A surge protector reports a worn or missing cartridge through a microswitch under the cartridge bay. We need the feeler between the two, 200,000 a year.

Heights are from the top of the bay floor, sideways distances from the axis of a hole in the circuit board.

- The floor is 1.3 mm thick. Its slot is 2.5 mm wide and runs from 0.85 to 5.35 mm to one side.
- A healthy cartridge's lever presses level with the floor's top, 0.55 to 2.15 mm to that side. Released, the feeler rises 2 mm and stops.
- Pressed, it holds the switch's arm down at 3.0 mm below the floor's top. The arm is 3 mm wide, from 2.2 to 5.2 mm to that side.
- The board's top is 10.6 mm down, the board 1.2 mm thick, its hole 2.5 mm. The case's deck is 14.3 mm down.
- A coil spring, 3.0 mm inside and 3.6 mm outside, stands on the board round its hole and pushes up with 1.4 N.
- Live contacts are near, so it must insulate and resist fire. 60 °C.

The cartridge's lever, the switch's arm and the spring do not lie on one line, so the feeler is a cranked piece: a pin on the hole's axis, a collar, and a head set off to the side.

- **Head:** 4.2 × 2.2 mm, with 0.15 mm of play a side in the slot. It reaches over the whole width of the switch's arm, and its top is level with the floor when pressed.
- **Collar:** 4 mm square, so it covers the 3.6 mm spring and cannot pass the 2.5 mm slot. Its top lies 3.3 mm down when pressed; the floor's underside at 1.3 mm stops it after 2 mm.
- **Pin:** 2.2 mm thick and 9.2 mm long. It guides the spring, and at full rise 1 mm of it is still in the board's hole.

It is injection moulded, parted along its plane of symmetry, so no slides are needed. Acetal would slide well but burns readily beside live contacts. Flame-retardant polyester with 30 % glass insulates and stays stiff under a spring that pushes for years at 60 °C.

The part in build123d (millimetres):

```python
"""Plunger. Origin: on the pin's axis, under the collar. The head's nose holds the switch's lever down."""

from math import radians, sin
from build123d import *

BAY_Z = 21
FLOOR = 1.3
RIB = 1.2
RAIL_Z = 5.5
DECK_Z = RAIL_Z + RIB
HEADER_H = 7.2
HEADER_Z = 2
BOARD_Z, BOARD_T = HEADER_Z + HEADER_H, 1.2
BOARD_TOP = BOARD_Z + BOARD_T
PLUNGER_W = 2.2
PLUNGER_ENDS = (-5.2, -1)
PLUNGER_TRAVEL = 2
COLLAR_W, COLLAR_T = 4, 1.1
COLLAR_Z = BAY_Z - FLOOR - PLUNGER_TRAVEL - COLLAR_T
ARM = (3, 16, 0.3)
ARM_Z = 6.8
ARM_PRESSED = 2.2  # 0.8 past its switching point at 5 degrees; under 2 degrees the springy lever bends, by 1.7 N a mm
ON_FLOOR = (Align.CENTER, Align.CENTER, Align.MIN)


def span(u0, u1, v0, v1, mode=Mode.ADD):
    """A rectangle between limits, in the open sketch."""
    with Locations(((u0 + u1) / 2, (v0 + v1) / 2)):
        Rectangle(abs(u1 - u0), abs(v1 - v0), mode=mode)


nose = BOARD_TOP + ARM_Z + ARM[1] * sin(radians(ARM_PRESSED)) + ARM[2] / 2 - COLLAR_Z
near, far = PLUNGER_ENDS
with BuildPart() as plunger:
    with BuildSketch(Plane.XZ):
        span(near, far, nose, BAY_Z - COLLAR_Z)
        span(-COLLAR_W / 2, far, 0, nose)
    extrude(amount=PLUNGER_W / 2, both=True)
    chamfer(plunger.edges().group_by(Axis.Z)[-1], 0.2)
    Box(COLLAR_W, COLLAR_W, COLLAR_T, align=ON_FLOOR)
    with BuildSketch():
        Circle(PLUNGER_W / 2)
    extrude(amount=DECK_Z + 0.7 - COLLAR_Z)

result = plunger.part
```
